- Left half of a ball launcher's swinging turret. It turns 40 to 40.6 mm balls from upright to level and carries the tilting barrel.
- Datum: swing axis on the split, y forward, z from the table.
- Journal: 45.8 mm, carrying flange top z = 165.5, upper lip 48.8 mm at z 194 to 196.
- Fixed steel arm on the split behind it, 2.5 mm thick, y −38.5 to −30. Swing stops at 19°.
- Barrel carrier: pivot (73, 254), 6 mm trunnion, cheek face 27 mm out, M4 clamp stud 12 mm behind. Tilt −20° to +30°. The cheek tapers from 22 mm high, 8.3 ahead of the pivot, to 12, 17 behind.
- Gear motor: 16 mm, upright at y = 22, z 292 to 328.
- Board: 1.6 mm, y 8.4 to 10, z 298 to 320.
- Three grommets for 6 mm holes, at the upper back.
- Right half's pilots: (26.7, 181), (29.6, 219.5), (45.5, 299), (4, 326), (−37.7, 243).
- Clamp force 190 N. 20,000 yearly.

A bent ball way alone could be moulded whole round a swinging core, as pipe elbows are. But this turret must close round the journal, whose 48.8 mm lip cannot pass through the seat, and take in the motor and the board. So it is made in halves, and this one is an ABS shell with 2.3 mm walls, open at the split. Two ribs form the elbow, on a 45 mm centre radius, and a rail guides the ball sideways.

The floor and a shelf above it, joined by a web behind, make the seat on the journal. Both are bored 46.2 mm, which leaves 0.4 mm to turn. They are cut away behind for the fixed arm, and the ends of that cut meet it at 19°.

Above the elbow the shell widens into a cap, 35 mm from the split at its widest, for the motor and a grooved seat for the board.

In front stands a triangular ear, 2.6 mm thick. It has a 6.2 mm pivot hole and a 4.3 mm arc slot for the clamp stud, 3° longer at each end than the tilt. Two lugs inside meet the cheek first, so the stud never takes the stop. Seven ticks, 0.3 mm deep, mark the tilt. Counterbores 4.7 mm wide take the heads of five 2.2 mm screws.

CAD program (CadQuery, mm):

```python
"""Upper column left."""

import math
import cadquery as cq

CHANNEL = 43  # clear way for a 40+ ball
WAY_HALF = CHANNEL / 2 + 0.2
DRAFT = 1
RIB_DRAFT = 0.5
RIB = 1.5  # at its tip
COVE = 1.2
ROOT, FLANK = 0.6, 20  # radius at the root of a rib's flanks, and the length from which they have it
SHUT_OFF = 3.5  # lean of a window's edges, where the halves of a mould shut on each other
SMALL_CLEAR = 2.4
SMALL_BOSS = 7
SCREW_WELL = 4.7  # counterbore for the small screws
SCREW_SEAT = 3.5  # from the split of two half shells to the screw's head
BOARD_T = 1.6
LEAD_BOARD_Y, LEAD_BOARD_Z, LEAD_BOARD_H = 10, 298, 22
COLUMN_HALF, COLUMN_FRONT, COLUMN_REAR, COLUMN_WALL = 27, 31, -42, 2.3
SEAM, SEAM_GAP = 164, 1.5
JOURNAL_D = 45.8
JOURNAL_TOP = 196
JOURNAL_LIP = 2
CAP_CREASE, CAP_HALF, CAP_TOP, CAP_TOP_HALF, CAP_FRONT, CAP_REAR = 284, 35, 333, 25, 52, -16
ELBOW_R, THROAT_R, THROAT_HOLE, THROAT_HOLE_Z = 45, 18, 3, 205
UPPER_SCREWS = [(26.7, 181, 0), (29.6, 219.5, -30), (45.5, 299, 0), (4, 326, 90), (-37.7, 243, 180)]
GROMMET_HOLE = 6
GROMMET_PLACES = (7, 16, 25)
ARM_T = 2.5
ARM_REAR = -38.5
SEAT_WEB, SWING_STOP = -27, 19
PIVOT_Y, PIVOT_Z = 73, 254
EAR_IN, EAR_OUT, EAR_HALF, EAR_ROOT, EAR_TIP_R = 27.1, 29.7, 28.5, -10, 6.5
TILT_DOWN, TILT_UP, TILT_MARKS = -20, 30, 7
TRUNNION_D, KNOB_Y = 6, -12
FLOOR_END = -8
CHEEK_ROOT, CHEEK_TAIL, TILT_STOP = (8.3, 11), (-17, 6), (-14.3, -11)  # the carrier's cheek, and the stretch of it that meets a stop
SPIGOT_R = 23


def polar(r, angle, centre=(0, 0)):
    return (centre[0] + r * math.cos(math.radians(angle)), centre[1] + r * math.sin(math.radians(angle)))


def slope(angle):
    return math.tan(math.radians(angle))


def turns(points, closed):
    """Each corner with its radius, and the directions in and out of it."""
    spots = [cq.Vector(p[0], p[1], 0) for p in points]
    for k, p in enumerate(points):
        into, out = (spots[k] - spots[k - 1]).normalized(), (spots[(k + 1) % len(spots)] - spots[k]).normalized()
        if not closed:
            into, out = (out if k == 0 else into), (into if k == len(spots) - 1 else out)
        yield spots[k], p[2] if len(p) > 2 else 0, into, out


def shifted(points, by, closed=True, least=0.95):
    """The same corners with every side moved to its left: inward, for an outline that runs anticlockwise."""
    moved = []
    for spot, radius, into, out in turns(points, closed):
        spot = spot + cq.Vector(0, 0, 1).cross(into + out) * (by / (1 + into.dot(out)))
        radius = radius and radius - by * math.copysign(1, into.cross(out).z)
        moved.append((spot.x, spot.y, radius if radius > least else 0))
    return moved


def outline(plane, points):
    """A closed wire through corners (x, y) or (x, y, radius)."""
    arcs = []
    for spot, radius, into, out in turns(points, True):
        half = into.getAngle(out) / 2
        reach = radius * math.tan(half)
        middle = spot + (out - into) * (radius * math.tan(half / 2) / (2 * math.cos(half)))
        arcs.append((spot - into * reach, middle, spot + out * reach))
    wire = plane.moveTo(arcs[-1][2].x, arcs[-1][2].y)
    for k, (start, middle, end) in enumerate(arcs):
        if (start - arcs[k - 1][2]).Length > 1e-5:
            wire = wire.lineTo(start.x, start.y)
        if (end - start).Length > 1e-5:
            wire = wire.threePointArc((middle.x, middle.y), (end.x, end.y))
    return wire.close()


def block(x0, y0, x1, y1):
    return [(x0, y0), (x1, y0), (x1, y1), (x0, y1)]


def strip(path, right, left):
    """A band that follows a path, between two distances to its left."""
    return shifted(path, right, False) + shifted(path, left, False)[::-1]


def level(z):
    return cq.Workplane("XY", origin=(0, 0, z))


def across(x):
    """Sketches on it are drawn in y and z."""
    return cq.Workplane("YZ", origin=(x, 0, 0))


def facing(y):
    """Sketches on it are drawn in x and z; a positive amount goes toward -y."""
    return cq.Workplane("XZ", origin=(0, y, 0))


def drawn(x, points, amount, angle):
    """The outline extruded across from x with draft: it narrows on its way, or widens if the angle is negative."""
    near = outline(across(x), points).val()
    far = outline(across(x + amount), shifted(points, amount * slope(angle), least=0)).val()
    return cq.Workplane(obj=cq.Solid.makeLoft([near, far], True))


def corners(body, inside, wanted):
    """The wanted edges at which the body's faces meet in a sharp inside corner, or in an outside one."""
    sides = {}
    for face in body.Faces():
        for edge in face.Edges():
            if wanted(edge):
                sides.setdefault(edge.hashCode(), (edge, []))[1].append(face.normalAt(edge.positionAt(0.5)))
    found = []
    for edge, normals in sides.values():
        a, b = normals[0], normals[-1]
        # Just beyond one face and behind the other there is material only in an inside corner
        if math.degrees(a.getAngle(b)) > 25 and body.isInside(edge.positionAt(0.5) + (a - b) * 0.01) == inside:
            found.append(edge)
    return found


def rib(body, feature):
    """Adds a feature whose long flanks are rounded where they meet the part."""
    old = {edge.hashCode() for edge in body.edges().vals()}
    joined = body.union(feature).solids()
    roots = corners(joined.val(), True, lambda edge: edge.hashCode() not in old and edge.Length() > FLANK)
    return joined.newObject(roots).fillet(ROOT)


def turned(place, points):
    """A body of revolution from corners (place along the axis, radius), about a line along x."""
    return cq.Workplane("XY", origin=place).polyline(points).close().revolve(360, (0, 0, 0), (1, 0, 0))


def screw_boss(y, z, way):
    """A boss from the side wall to the split, with a round end at the screw and a square one in the wall."""
    ends = []
    for x in (0, 38):
        r = SMALL_BOSS / 2 + x * slope(RIB_DRAFT)
        plane = cq.Plane((x, y, z), (0, *polar(1, way)), (1, 0, 0))
        ends.append(cq.Workplane(plane).moveTo(6, -r).lineTo(6, r).lineTo(0, r).threePointArc((-r, 0), (0, -r)).close().val())
    return cq.Workplane(obj=cq.Solid.makeLoft(ends, True))


def screw_hole(y, z):
    """The recess for a spigot, the clear hole and the counterbore for the screw's head."""
    clear, well = SMALL_CLEAR / 2, SCREW_WELL / 2
    return turned((0, y, z), [
        (0, 0), (0, 2.1), (1.2, 2.1 - 1.2 * slope(10)), (1.2, clear), (SCREW_SEAT, clear),
        (SCREW_SEAT, well), (SCREW_SEAT + 40, well + 40 * slope(RIB_DRAFT)), (SCREW_SEAT + 40, 0),
    ])


def half_body(profile, side, inset):
    """A drafted side view, trimmed to a front view."""
    front = shifted([(-10, side[0][1] - 10), (side[0][0], side[0][1] - 10), *side, (side[-1][0], side[-1][1] + 10), (-10, side[-1][1] + 10)], inset)
    return drawn(0, shifted(profile, inset), 38, DRAFT).intersect(outline(facing(150), front).extrude(300))


def coved(room, where):
    """The room in a half shell, with a cove where two walls meet."""
    edges = corners(room.val(), False, lambda edge: edge.positionAt(0.5).x > COVE and where(edge.positionAt(0.5)))
    return room.newObject(edges).fillet(COVE)


def window(y0, z0, y1, z1, half):
    """An opening across the split, between these corners. Its edges lean."""
    return drawn(0, block(y0, z0, y1, z1), half, SHUT_OFF)


def cap_back(hole):
    """A lead's place on the back of the cap; z points out of it."""
    up = cq.Vector(0, CAP_REAR - COLUMN_REAR, CAP_TOP - CAP_CREASE).normalized()
    return cq.Plane(cq.Vector(0, COLUMN_REAR, CAP_CREASE) + up * GROMMET_PLACES[hole], (1, 0, 0), (0, -up.z, up.y))


def upper_body(inset):
    low, high, root = PIVOT_Z - EAR_HALF, PIVOT_Z + EAR_HALF, PIVOT_Y + EAR_ROOT
    ears = [(root + 30, low), (root + 30, high)] if inset else [(root, low), (PIVOT_Y + 7.6, PIVOT_Z, EAR_TIP_R), (root, high)]
    profile = [(COLUMN_REAR, SEAM + SEAM_GAP, 1), (COLUMN_FRONT, SEAM + SEAM_GAP, 1), (COLUMN_FRONT, low, THROAT_R), *ears, (CAP_FRONT, high), (CAP_FRONT, CAP_TOP, 2), (CAP_REAR, CAP_TOP, 2), (COLUMN_REAR, CAP_CREASE, 8 if inset else 4)]
    top = (CAP_TOP_HALF - (CAP_HALF - CAP_TOP_HALF) / 7, CAP_TOP + (CAP_TOP - CAP_CREASE) / 7)
    body = half_body(profile, [(COLUMN_HALF, SEAM), (CAP_HALF, CAP_CREASE, 8 if inset else 0), top], inset)
    ear_face = EAR_OUT - inset / COLUMN_WALL * (EAR_OUT - EAR_IN)
    return body.cut(drawn(ear_face, block(CAP_FRONT - inset - ear_face * slope(DRAFT), low - 5, root + 40, high + 1), 6, -DRAFT))


def upper_room():
    """Coved behind the cap's front wall, and along that wall and the ears."""
    room, front = upper_body(COLUMN_WALL).solids(), CAP_FRONT - COLUMN_WALL - CAP_HALF * slope(DRAFT)
    behind = coved(room, lambda middle: middle.y < front)
    return behind.intersect(coved(room, lambda middle: middle.y > CAP_FRONT or middle.y > front and middle.z > PIVOT_Z))


def between_ears():
    return window(PIVOT_Y + EAR_ROOT - 0.3 - EAR_IN * slope(SHUT_OFF), PIVOT_Z - 40, PIVOT_Y + 20, PIVOT_Z + 40, EAR_IN)


def tilt_marks():
    """Seven ticks that the pointer is read by."""
    return (
        cq.Workplane("YZ", origin=(EAR_OUT, PIVOT_Y, PIVOT_Z))
        .polarArray(19.6, 180 + TILT_DOWN, TILT_UP - TILT_DOWN, TILT_MARKS)
        .rect(2.4, 0.8)
        .extrude(-0.3)
    )


def tilt_stop(angle):
    """A lug inside the ear, which the cheek's flank meets at that tilt."""
    (root, high), (tail, low), side = CHEEK_ROOT, CHEEK_TAIL, -math.copysign(1, angle)
    face = []
    for y in TILT_STOP:
        flank = side * (low + (high - low) * (y - tail) / (root - tail) + 0.08)
        face.append(polar(y, angle, polar(flank, angle + 90, (PIVOT_Y, PIVOT_Z))))
    lug = face + [(y - 1.5, z + side * 7) for y, z in face[::-1]]
    return lug[::int(side)]  # anticlockwise


def clamp_slot():
    """An arc about the pivot, with round ends."""
    pivot, w = (PIVOT_Y, PIVOT_Z), 4.3 / 2
    a, b = TILT_DOWN - 3, TILT_UP + 3
    middle = (a + b) / 2
    return (
        across(EAR_IN)
        .moveTo(*polar(KNOB_Y - w, a, pivot))
        .threePointArc(polar(KNOB_Y - w, middle, pivot), polar(KNOB_Y - w, b, pivot))
        .threePointArc(polar(-w, b + 90, polar(KNOB_Y, b, pivot)), polar(KNOB_Y + w, b, pivot))
        .threePointArc(polar(KNOB_Y + w, middle, pivot), polar(KNOB_Y + w, a, pivot))
        .threePointArc(polar(w, a + 90, polar(KNOB_Y, a, pivot)), polar(KNOB_Y - w, a, pivot))
        .close()
        .extrude(3)
    )


def arm_way():
    """What the swing arm sweeps in the turret's two shelves; its flank meets their ends."""
    flank = [(ARM_T / 2 / math.cos(math.radians(SWING_STOP)) - y * slope(SWING_STOP), y) for y in (COLUMN_REAR, -20)]
    between_stops = level(SEAM).polyline([(0, COLUMN_REAR), *flank, (0, -20)]).close().extrude(JOURNAL_TOP - SEAM)
    return window(ARM_REAR - 0.8, SEAM, SEAT_WEB, JOURNAL_TOP, 20).intersect(between_stops)


def groove(grown):
    return block(LEAD_BOARD_Y - BOARD_T - grown, LEAD_BOARD_Z - grown, LEAD_BOARD_Y + grown, LEAD_BOARD_Z + LEAD_BOARD_H + grown)


inside, half = upper_body(COLUMN_WALL / 2), WAY_HALF
way = [(0, JOURNAL_TOP + 0.5), (0, PIVOT_Z, ELBOW_R), (PIVOT_Y + EAR_ROOT - 2, PIVOT_Z)]
shell = upper_body(0).cut(upper_room()).cut(between_ears())

# The elbow and its side rail
shell = rib(shell, drawn(0, strip(way, half, half + RIB), 38, -RIB_DRAFT).intersect(inside))
shell = rib(shell, drawn(0, strip(way[:2] + [(PIVOT_Y + FLOOR_END, PIVOT_Z)], -half - RIB, -half), 38, -RIB_DRAFT).intersect(inside))
shell = rib(shell, drawn(half, strip(way[:2] + [(PIVOT_Y - 20, PIVOT_Z)], -1, 1), 12, -DRAFT).intersect(inside))

# Bearing on the journal: two shelves, and a web between them behind it
seat = JOURNAL_TOP - JOURNAL_LIP - 1.4
shell = rib(shell, drawn(0, block(COLUMN_REAR - 4, seat - 1, COLUMN_FRONT, seat + 1), 38, -RIB_DRAFT).intersect(inside))
shell = rib(shell, drawn(0, block(SEAT_WEB, SEAM + SEAM_GAP + 1, SEAT_WEB + RIB, seat), 38, -RIB_DRAFT).intersect(inside))
shell = shell.cut(level(SEAM).circle((JOURNAL_D + 0.4) / 2).extrude(JOURNAL_TOP - SEAM - 1))
shell = shell.cut(arm_way())

pads, pockets = cq.Workplane(), cq.Workplane()

# Groove for the lead board, with a flared mouth
frame = drawn(20.5, groove(1.8), 12, -RIB_DRAFT).cut(drawn(20.5, groove(0.2), 12, RIB_DRAFT))
pads.add(frame.intersect(inside))
pockets.add(drawn(20.5, groove(1), 1.2, 35))
pockets.add(facing(COLUMN_FRONT + 1).center(0, THROAT_HOLE_Z).circle(THROAT_HOLE / 2).extrude(COLUMN_WALL + 2))
for k in range(len(GROMMET_PLACES)):
    pockets.add(cq.Workplane(cap_back(k)).workplane(offset=1).circle(GROMMET_HOLE / 2).extrude(-COLUMN_WALL - 2))

# The pivot and its stops; on the left the clamp slot
for angle in (TILT_DOWN, TILT_UP):
    pads.add(drawn(SPIGOT_R + 0.3, tilt_stop(angle), 6, -RIB_DRAFT).intersect(inside))
bore = (TRUNNION_D + 0.2) / 2
pockets.add(turned((EAR_IN, PIVOT_Y, PIVOT_Z), [(0, 0), (0, bore + 0.5), (0.5, bore), (3, bore), (3, 0)]))
pockets.add(clamp_slot())
pockets.add(tilt_marks())

for y, z, toward in UPPER_SCREWS:
    pads.add(screw_boss(y, z, toward).intersect(inside))
    pockets.add(screw_hole(y, z))

result = shell.union(pads).cut(pockets).mirror("YZ")
```
